Two wing skins, each 0.45 thick, meet edge to edge along the leading edge of a drone's left wing, and something behind that seam has to line them up and join them. Seen from above, with x outboard from the aircraft's centre line and y aft, the edge runs straight from (247, -88) to (680, 195). The wing rises 17 above the seam and 12 below it at the inner end, and 6.7 and 4.7 at the outer end.

Four ribs, 1.5 thick, reach the edge at about x 393, 469, 565 and 658, and their noses should bear on the part. A notch for a motor boom interrupts the edge up to x 294. Bond lines are 0.15. The seam sees rain and the wing's twisting loads; 100 are needed each year.

Butted 0.45 skins have almost no glue area, so the part is a channel that follows the inside of the nose and gives each skin a face to lap on. It is open aft, and the rib noses sit inside it. Once bonded, it closes the front of the wing's torsion box.

The section changes all along the taper, which rules out a constant profile. Nylon powder printing makes the changing curve without a tool. The wall is 1 mm, and the channel lies within 4.5 of the leading edge as seen from above, to keep it light.

Its outer face is 0.6 inside the wing's contour: 0.45 of skin and 0.15 of glue. These sizes and the wall hold at the leading edge itself. Just behind it the program draws all three thinner: the wall falls to just under 0.8 below the seam near the outer end, which powder printing still makes. It runs from x 298 to 676, clear of the notch and past the last rib nose, so one piece supports all four.

The model, in FreeCAD:

```python
"""Port wing strip."""

import math
import FreeCAD as App
import Part
from FreeCAD import Vector

SKIN = 0.45
SEAM = 0.15  # bond line between upper and lower skins, in the chord plane
GLUE = 0.15  # bond line between skin and frame
ROOT = 247  # seam between body and wing
SEAM_LAP = 4.5
WING_STRIP = (298, 676)
SPAR_SWEEP = 29  # spar, ribs, tip crease and elevon ends are square to one another
WING = [
    (ROOT + 0.2, -88, 0, (66, 80, 17, 0.5, 0.35), (66, 80, 12, 0.5, 0.35)),
    (679.5, 195, SPAR_SWEEP, (26, 32, 6.7, 0.5, 0.35), (26, 32, 4.7, 0.5, 0.35)),
]
FLANGE = 1
LAP = 7  # each skin laps the root rib by this


def heading(angle):
    return Vector(math.cos(math.radians(angle)), math.sin(math.radians(angle)), 0)


def poles(station, side):
    """The control points of one side of an aerofoil's front: nose curve and crest."""
    x, y, skew, upper, lower = station
    knee, back, high, rise, run = upper if side > 0 else lower
    outline = [(0, 0), (0, rise * high), (run * knee, high), (knee, high), (back, high)]
    return [Vector(x, y, z) + heading(90 + skew) * along for along, z in outline]


def square_to(row):
    """The level direction square to the plane of a row."""
    return (row[-1] - row[0]).cross(Vector(0, 0, 1)).normalize()


def inset(row, other, wall):
    """The nose curve moved in, in its own plane, so that the surface through it lies a wall further in."""
    across, new = square_to(row), []
    for i, p in enumerate(row[:4]):
        sides = [(row[j + 1] - row[j]).cross(across).normalize() for j in range(max(i - 1, 0), i + 1)]
        inward = sum(sides, Vector()).normalize()
        step = other[i] - p
        slant = min(math.hypot(1, step.dot(inward) / step.dot(across)), 2)
        new.append(p + inward * (wall * slant / inward.dot(sides[0])))
    return new


def toward(row, other, distance):
    """The row carried along the surface toward another, into a plane that far from its own."""
    across = square_to(row)
    return [p + (q - p) * (distance / abs((q - p).dot(across))) for p, q in zip(row, other)]


def nose_rows(side, wall):
    """The nose curves of one side at root and tip, a wall inside the skin's outer face."""
    root, tip = [poles(station, side) for station in WING]
    root, tip = inset(root, tip, wall), inset(tip, root, wall)
    return [toward(root, tip, -(LAP + 3)), tip]


def bezier(points):
    curve = Part.BezierCurve()
    curve.setPoles(points)
    return curve.toShape()


def section(upper, lower):
    nose = Vector(upper[0].x, upper[0].y, 0)
    above = [nose] + [p + Vector(0, 0, SEAM / 2) for p in upper[1:]]
    below = [nose] + [Vector(p.x, p.y, -p.z - SEAM / 2) for p in lower[1:]]
    return Part.Wire([bezier(above), Part.makeLine(above[3], below[3]), bezier(below[::-1])])


def wing_core(deeper=0):
    """The front of the room for the frame inside the port wing skins."""
    wall = SKIN + GLUE + deeper
    sections = [section(*rows) for rows in zip(nose_rows(1, wall), nose_rows(-1, wall))]
    return Part.makeLoft(sections, True, True)


def along_edge(x0, x1, width):
    """All that lies within a width of the leading edge, seen from above, between x0 and x1."""
    (xa, ya), (xb, yb) = [station[:2] for station in WING]
    slope = (yb - ya) / (xb - xa)
    y0, y1 = [ya + slope * (x - xa) for x in (x0, x1)]
    dy = width * math.hypot(1, slope)
    corners = [(x0, y0 - dy), (x1, y1 - dy), (x1, y1 + dy), (x0, y0 + dy), (x0, y0 - dy)]
    outline = Part.makePolygon([Vector(x, y, -30) for x, y in corners])
    return Part.Face(outline).extrude(Vector(0, 0, 60))


def make_port_wing_strip():
    """A channel behind the wing's leading edge: it laps both skins, sits on the ribs' noses and closes the torsion box."""
    strip = wing_core().common(along_edge(*WING_STRIP, SEAM_LAP))
    return strip.cut(wing_core(FLANGE))


result = make_port_wing_strip()
Part.show(result)
```
